- Small sliding bar with which the user tightens a vise's swivel lock by hand; two in each vise, 10,000 a year.
- It runs through a 6.8 mm cross hole in a round screw head 14 mm across, and must stay captive.
- A wall stands 15 mm from the screw's axis. With the bar slid fully outwards, its short end must pass the wall.
- Needed: 8 N m from a push of no more than 180 N near the long end.
- It must resist rust; hands are often wet.

To make 8 N m from 180 N, I need a lever of at least 44 mm. The bar is 67 mm long. Slid out until its end meets the head, it reaches 54 mm on one side, so a push on the middle of the end, at 51 mm, takes 157 N. The short side sticks out 13 mm and passes the wall by 2 mm.

That push bends the bar with about 6.9 N m at the head. In 6.5 mm wire this is 256 MPa, too near the yield of soft steel, so I use bright drawn C45, zinc plated.

Knobs would need heading tools and more length on the short side. Instead the last 6 mm of each end is pinched flat, 9 mm wide and 3.8 mm thick, once the bar is through the screw. The flats cannot pass the hole, and their rounded corners are easy on the thumb.

The part in OpenSCAD (millimetres):

```openscad
/*
Lock bar.
*/

$fn = 96;

TOMMY_D = 6.5;
TOMMY_L = 67;
PINCH_L = 6;
PINCH_W = 9;
PINCH_T = 3.8;

BAR_L = TOMMY_L - 2 * PINCH_L + 2;
BAR_CHAMFER = 1.5;
PINCH_R = 2.5;

module bar() {
    rotate([0, 90, 0])
        hull() {
            cylinder(d = TOMMY_D, h = BAR_L - 2 * BAR_CHAMFER, center = true);
            cylinder(d = TOMMY_D - 2 * BAR_CHAMFER, h = BAR_L, center = true);
        }
}

module pinch() {
    rotate([90, 0, 0])
        linear_extrude(height = PINCH_T, center = true)
            offset(r = PINCH_R)
                offset(delta = -PINCH_R)
                    square([PINCH_L, PINCH_W], center = true);
}

union() {
    bar();

    // pinched after the bar is in its screw
    for (x = [-(TOMMY_L - PINCH_L) / 2, (TOMMY_L - PINCH_L) / 2])
        translate([x, 0, 0])
            pinch();
}
```
